Design the loose piece that lets a belt wheel turn 540 degrees between two fixed posts. The wheel's lug has to pick it up and carry it to a post. Datum: the wheel's axis and the top of the steel deck.
- The deck has a 27 mm hole round a 22 mm shaft. Four screw heads, 5.7 across and 1.65 high, stand on a 19 mm radius.
- The wheel's hub, 27 mm across, ends 5.5 above the deck; its rim is at 6.
- The lug hangs from the rim down to 2, between radii 26 and 29. It spans 20 degrees between the centres of its round ends.
- The posts are 7 mm across and 4 high, on a 34 mm radius, 52.8 degrees to each side of a reference line.
- Thin props stand outside a 39 mm radius.
- The drive pushes with 1.1 N m, and runs into the stop with a knock. No lubrication.
- 3,000 a year.

The ring has to slide dry on steel and take knocks, so it is moulded in 30 % glass-filled nylon. The gate is at the finger's tip, which puts the weld line on the far side, away from the load.

A 2 mm foot, 31.5 across, stands on the rim of the deck's hole inside the screw heads. It lifts the finger over them by 0.35 mm. The ring's top is at 5, so the wheel's hub keeps it down with 0.5 mm of play. Its 22.5 bore runs on the shaft.

The finger reaches 37 mm, past the posts' centres and inside the props. Its 9.5 mm width sets the travel: the lug runs free for 314 degrees, then carries the finger 226 from post to post, 540 in all.

At 1.1 N m the post pushes with 32 N, 6.5 mm beyond the lug. On a 9.5 x 3 section that is about 5 MPa, which leaves plenty for the knocks. The finger's roots have 3 mm fillets.

CAD program (CadQuery, mm):

```python
"""Stop ring. Lost motion: the wheel's lug picks up the finger and carries it to a post."""

from math import radians, tan
import cadquery as cq

DRAFT = 1
SLOPE = tan(radians(DRAFT))
RIM_Z = 6
FINGER_L = 37
FINGER_W = 9.5
FINGER_Z = 2
DECK_HOLE = 27
PAN_OD = 32
SHAFT_NECK = 22


def turned(*profile):
    """A solid of revolution about z, through (diameter, z) corners."""
    return (
        cq.Workplane("XZ")
        .polyline([(d / 2, z) for d, z in profile])
        .close()
        .revolve(360, (0, 0, 0), (0, 1, 0))
    )


def boss(height, bore, d):
    """A cored, drafted boss with its tip on z = 0 and its root above."""
    return turned((bore, 0), (d, 0), (d + 2 * SLOPE * height, height), (bore, height))


bore, top = SHAFT_NECK + 0.5, RIM_Z - 1
finger = (
    cq.Workplane("XY", origin=(-FINGER_L, 0, FINGER_Z))
    .box(FINGER_L, FINGER_W, top - FINGER_Z, centered=(False, True, False))
    .edges("|Z and <X")
    .fillet(1)
)
ring = (
    cq.Workplane("XY", origin=(0, 0, FINGER_Z))
    .circle(PAN_OD / 2)
    .extrude(top - FINGER_Z)
    .union(finger)
    .edges("|Z")
    .filter(lambda e: -PAN_OD / 2 < e.Center().x < 0)
    .fillet(3)
    .cut(cq.Workplane("XY").circle(bore / 2).extrude(RIM_Z))
    .union(boss(FINGER_Z, DECK_HOLE, PAN_OD - 0.5))
)

result = ring
```
